Servos in the underside of a drone's wings and tail, four to an aircraft and so 600 a year, each sit in a bay that needs a removable lid flush with the skin. The bay has a recess 52.8 by 56.8 mm with 4 mm corners, 1 mm deep, and four pilot holes for 2.2 mm tapping screws on 42 by 46 mm. Its seat is flat; in the two tail bays the skin curves in toward it, which leaves a depth of only 0.3 mm at the front edge and 0.5 mm at the rear. From the recess's middle, the servo's arm (2 mm thick, about 7 wide) comes out 15.5 mm to one side, turning up to 25° each way about a shaft 7.5 mm toward the trailing edge and 7 mm above the outer face; in half of the bays the arm is on the opposite side.

The lid carries only air pressure, so the recess sets its thickness: 1 mm sheet lies flush in the wings. In the tail, on a flat seat, it stands 0.7 mm proud at its front edge and 0.5 mm at its rear. The designer of the servo frame in the tail bays is therefore asked to make its seat follow the skin, 1 mm below the outer face all over: 0.7 mm deeper than now at the front edge and 0.5 mm at the rear. The same flat sheet then bends to it under its screws, which strains it by about 0.1%, and lies flush there too. ASA stands sunlight and grows with heat at the same rate as ASA skins would. At 51.8 by 55.8 mm it has 0.5 mm of play all round.

The arm needs a slot. Where it crosses the lid, 7 mm below its shaft, a 25° swing moves it 3.3 mm each way. With its width it stays within about 15 mm of the lid's middle, almost wholly toward the trailing edge.

The slot is nevertheless 34 mm long and centred. For bays with the arm on the other side the same lid is turned half round, which also swaps front and back, so one piece serves all four. The slot's width of 4.5 mm leaves 1.2 mm beside the arm.

Flat sheet with five openings is laser-cut, and needs no tool.

The model, in build123d:

```python
"""Servo cover."""

from build123d import *

ARM_X = 15.5
ARM_THICK = 2
WINDOW, COVER_THICK, COVER_SCREWS = (52, 56), 1, (42, 46)


def corners(wide, long, x=0, y=0):
    return [(x + i * wide / 2, y + j * long / 2) for j in (-1, 1) for i in (-1, 1)]


def holes(d, places):
    """Round holes in the sketch that is being drawn."""
    with Locations(*places):
        Circle(d / 2, mode=Mode.SUBTRACT)


def cutout(wide, long, radius, *places):
    with Locations(*places):
        RectangleRounded(wide, long, radius, mode=Mode.SUBTRACT)


with BuildPart() as cover:
    with BuildSketch():
        RectangleRounded(WINDOW[0] - 0.2, WINDOW[1] - 0.2, 4)
        cutout(ARM_THICK + 2.5, 34, 2, (ARM_X, 0))
        holes(2.5, corners(*COVER_SCREWS))
    extrude(amount=COVER_THICK)

result = cover.part
```
